- The lever on a drone's control surface, by which a servo's pushrod turns it.
- Datum: the hinge line, seen on the surface's skin; x runs aft, z out of the skin.
- The pushrod's M3 pin must stand at x 0, z 19, parallel to the hinge line.
- The skin is flat only from x 2.2 aft.
- Two M3 threads in a block under the skin, at x 25 and 43, both 13 mm to the left, looking aft with z up, of the plane in which the rod's eye bears on the lever. The eye is 6 mm wide.
- The servo peaks at 6.8 N m on a 29 mm arm, so the rod pushes or pulls 235 N along x, and at full swing up to 110 N along z as well.
- Outdoors; the surface swings up to 25° each way.
- 200 a year.

The pin stands over the hinge line, but the screws can only be well aft of it. So the horn is an angle: a foot on the skin, and an upright that leans forward over the hinge.

It is cut from 2 mm 5052 sheet and bent once. This alloy takes an inner radius of 2 mm without cracking and resists weather bare. The foot runs from x 4 to 49, all on flat skin, and reaches 19 mm sideways from the eye's plane, under both screw heads.

The rod's 235 N at 19 mm makes 4.5 N m. At full swing its 110 N along z, 34 mm ahead of the screws' middle, adds 3.7 N m: 8.2 N m in all, or about 450 N between screws 18 mm apart. The 110 N also act 16 mm beside the screws and pry on the foot's far edge, 6 mm beyond them, so the front screw pulls about 650 N. The 235 N, 16 mm beside the screws too, twist the foot with 3.8 N m, or 210 N sideways on each screw. M3 carries both. The upright tapers from the whole length of the foot to 5 mm round the pin's centre, so it is deepest where the bending is greatest. Holes are 3.2 mm. Tumbling takes off the edges.

The model, in CadQuery:

```python
"""Horn. The rod's eye bears on the upright's face at y = -2."""

import cadquery as cq

SERVO_W = 20
ARM_L = 29
ARM_T = 4
HORN_T = 2
HORN_SCREWS = ((25, 11), (43, 11))


def angle(t, leg, height, radius, length):
    """An angle bent from sheet: the upright from y = 0 to t, the foot on z = 0 toward +y."""
    return (
        cq.Workplane("YZ")
        .polyline([(0, 0), (leg, 0), (leg, t), (t, t), (t, height), (0, height)])
        .close()
        .extrude(length)
        .edges(cq.selectors.NearestToPointSelector((length / 2, 0, 0)))
        .fillet(radius + t)
        .edges(cq.selectors.NearestToPointSelector((length / 2, t, t)))
        .fillet(radius)
    )


HORN_PIN_Z = ARM_L - SERVO_W / 2
HORN_CORNERS = [(4, 0), (49, 0), (49, 7), (3, HORN_PIN_Z + 5), (-5, HORN_PIN_Z + 5), (-5, HORN_PIN_Z - 5), (4, 7)]
HORN_LEG = 19

outline = (
    cq.Workplane("XZ")
    .polyline(HORN_CORNERS)
    .close()
    .moveTo(0, HORN_PIN_Z)
    .circle(1.6)
    .extrude(40, both=True)
)
screws = cq.Workplane("XY").pushPoints(HORN_SCREWS).circle(1.6).extrude(1.5 * HORN_T, both=True)

horn = (
    angle(HORN_T, HORN_LEG, 30, HORN_T, 65)
    .translate((-10, -ARM_T / 2, 0))
    .intersect(outline)
    .cut(screws)
)

result = horn
```
